A bench robot stands on this piece, which carries its axes and electrics. 300 a year, indoors.

Datum: middle of the front edge; x right, y rearward, mm.

- Housing inside: 533.8 wide, 564 deep.
- Front feet, M6: (±248,55); 500 N together.
- Axis supports, M6: (±40,6), (±40,558); 5 mm dowels at x ±55.
- Column feet, M6: x ±257.5, y 486.5, 511.5, 536.5; dowels y 469.5, 553.5.
- Stiffening bar, six M5 at 90 pitch, y 18.
- Nose brackets, M5: (±255,25), (±255,42).
- Housing, M4 into the edges: sides y 65, 235, 405; rear x 0, ±170.
- Units, M4: (-90,105±56), (-90,245±56), (-90,385±56), (160±70,345±45), (-190±42.5,253), (195±24,490), (120±24,490).
- Supplies, from below: M4 (-180±25,410±75); M3 (-190±38.5,140±52.5).
- Circuit board, M3: x 80, 160, 240; y 160±55.
- Earth, M4: (-165,535), (-140,531), (200,60).
- Under 8 kg.

The edges decide the thickness. The housing's M4 screws go into them, and 8 mm leaves 2 mm of metal on each side of the thread. In steel that plate weighs 18.9 kg, over the limit. In 6061-T6 it weighs 533.8 x 564 x 8 mm x 2.7 g/cm³ = 6.5 kg. Thin steel would be light enough, but has no edge to tap.

The piece is a flat rectangle, laser cut, then drilled, reamed and tapped in a jig. Units that sit on top have threads through the full 8 mm, so they are fitted from above without nuts. Supports, column feet, bar and supplies have clearance holes, as their screws come from below.

The dowel holes are reamed to 5.1 mm, so they slip over 5 mm dowels already pressed into the supports. The plate stays uncoated, because the three earth tags need bare metal.

CAD program (FreeCAD, mm):

```python
"""Base plate. The brief's datum, the middle of the front edge, lies at x = 0, y = 55 here; the underside is at z = 20, the top at z = 28."""

import FreeCAD as App
import Part
from FreeCAD import Vector

RIGHT = Vector(1, 0, 0)
LEFT = Vector(-1, 0, 0)
BACK = Vector(0, 1, 0)
UP = Vector(0, 0, 1)
DOWN = Vector(0, 0, -1)
PITCH = {3: 0.5, 4: 0.7, 5: 0.8, 6: 1, 8: 1.25, 10: 1.5}  # ISO metric coarse
CORE = {3: 2.5, 4: 3.3, 5: 4.2, 6: 5, 8: 6.8, 10: 8.5}
CLEAR = {3: 3.4, 4: 4.5, 5: 5.5, 6: 6.6, 8: 9}
LEAD_IN = 0.4
DOWEL_ROOM = 7.5
DOWEL_SLIP = 5.1  # the reamed hole that slips over a dowel's free end


def grid(xs, ys, zs=(0,)):
    return [(x, y, z) for x in xs for y in ys for z in zs]


def pair(half, middle=0):
    return (middle - half, middle + half)


def row(pitch, count, middle=0):
    return [middle + (k - (count - 1) / 2) * pitch for k in range(count)]


def level(points, x=None, y=None, z=None):
    """The same pattern on another face."""
    return [(p[0] if x is None else x, p[1] if y is None else y, p[2] if z is None else z) for p in points]


def about(centre, points):
    return [(centre[0] + p[0], centre[1] + p[1], p[2]) for p in points]


HALF_W = 270
FLOOR = 20
NOSE_D, REAR = 55, 619
PLATE_T = 8  # base plate
SHELL_T = 2.5
SHELL_HALF = HALF_W - 0.6
BED = FLOOR + PLATE_T
INNER_W = SHELL_HALF - SHELL_T
NOSE_BOSS_X = 255
BRACKET_YS = (25, 42)
BRACKET_HOLES = grid(pair(NOSE_BOSS_X), [NOSE_D + y for y in BRACKET_YS], [BED])
FRONT_FOOT_HOLES = grid(pair(248), [110], [FLOOR])
CROSS_RIB_Y = 73
CROSS_RIB_HOLES = grid(row(90, 6), [0])
SHELL_HOLES = grid([SHELL_HALF], (120, 290, 460), [FLOOR + PLATE_T / 2])
BEAM_L = 540
END_T = 12
Y_MID = NOSE_D + END_T + BEAM_L / 2
END_YS = pair(BEAM_L / 2 + END_T / 2, Y_MID)
END_FOOT_XS = pair(40)
END_DOWEL_XS = pair(55)
COLUMN_Y = 514
COLUMN_MID = (COLUMN_Y + REAR) / 2
STUB_T = 25  # column foot
STUB_X = HALF_W - STUB_T / 2
STUB_YS, STUB_DOWEL_YS, STUB_REAR_ZS = row(25, 3, COLUMN_MID), pair(42, COLUMN_MID), (70, 110)
PANEL_HOLES = grid((-170, 0, 170), [REAR], [FLOOR + PLATE_T / 2]) + grid(pair(STUB_X), [REAR], STUB_REAR_ZS)
DRIVE_SUPPLY_AT, LOGIC_SUPPLY_AT, RELAY_AT = (-180, 465), (-190, 195), (-190, 308)
RELAY_HOLES = grid(pair(42.5), [0])
EARTH_HOLES = [(-165, 590, BED), (-140, 586, BED), (200, 115, BED)]  # the plate is left uncoated; the first takes the incoming earth
DRIVE_SUPPLY_HOLES, LOGIC_SUPPLY_HOLES = grid(pair(25), pair(75)), grid(pair(38.5), pair(52.5))
DRIVER_ATS, DRIVER_HOLES = [(-90, y) for y in row(140, 3, 300)], grid([0], pair(56))
COMPUTER_AT, COMPUTER_HOLES = (160, 400), grid(pair(70), pair(45))
REGULATOR_AT = (195, 545)
VALVE_AT = (120, 545)
EAR_HOLES = grid(pair(24), [0])
BOARD_AT = (160, 215)
BOARD_L = 170
BOARD_W = 120
BOARD_HOLES = grid(row(BOARD_L / 2 - 5, 3), pair(BOARD_W / 2 - 5))
EARED = [p for at in DRIVER_ATS for p in about(at, DRIVER_HOLES)] + about(COMPUTER_AT, COMPUTER_HOLES) + about(RELAY_AT, RELAY_HOLES) + [p for at in (REGULATOR_AT, VALVE_AT) for p in about(at, EAR_HOLES)]


def drilled(shape, points, way, d, depth):
    """Holes that open toward way."""
    return shape.cut([Part.makeCylinder(d / 2, depth, Vector(*p), -way) for p in points])


def tapped(shape, points, way, m, depth):
    """Blind threads, with the tap drill three pitches deeper."""
    shape = drilled(shape, points, way, CORE[m], depth + 3 * PITCH[m])
    return drilled(shape, points, way, m, depth)


def reamed(shape, points, way, d, depth):
    """A fit, with its lead-in chamfer."""
    shape = drilled(shape, points, way, d, depth)
    return shape.cut([Part.makeCone(d / 2 + LEAD_IN, d / 2, LEAD_IN, Vector(*p), -way) for p in points])


def located(shape, points, way, depth=DOWEL_ROOM):
    """Holes that slip over the dowels of another piece."""
    return reamed(shape, points, way, DOWEL_SLIP, depth)


plate = Part.makeBox(2 * INNER_W, REAR - NOSE_D, PLATE_T, Vector(-INNER_W, NOSE_D, FLOOR))
plate = drilled(plate, FRONT_FOOT_HOLES, DOWN, 6, PLATE_T)
plate = drilled(plate, grid(END_FOOT_XS, END_YS, [BED]) + grid(pair(STUB_X), STUB_YS, [BED]), UP, CLEAR[6], PLATE_T)
plate = located(plate, grid(END_DOWEL_XS, END_YS, [BED]) + grid(pair(STUB_X), STUB_DOWEL_YS, [BED]), UP, PLATE_T)
plate = drilled(plate, level(CROSS_RIB_HOLES, y=CROSS_RIB_Y, z=BED), UP, CLEAR[5], PLATE_T)
plate = drilled(plate, BRACKET_HOLES, UP, 5, PLATE_T)
plate = drilled(plate, level(EARED, z=BED) + EARTH_HOLES, UP, 4, PLATE_T)
plate = drilled(plate, level(about(BOARD_AT, BOARD_HOLES), z=BED), UP, 3, PLATE_T)
plate = drilled(plate, level(about(DRIVE_SUPPLY_AT, DRIVE_SUPPLY_HOLES), z=BED), UP, CLEAR[4], PLATE_T)
plate = drilled(plate, level(about(LOGIC_SUPPLY_AT, LOGIC_SUPPLY_HOLES), z=BED), UP, CLEAR[3], PLATE_T)
plate = tapped(plate, level(SHELL_HOLES, x=INNER_W), RIGHT, 4, 9)
plate = tapped(plate, level(SHELL_HOLES, x=-INNER_W), LEFT, 4, 9)
plate = tapped(plate, PANEL_HOLES[:3], BACK, 4, 9)

result = plate.removeSplitter()
Part.show(result)
```
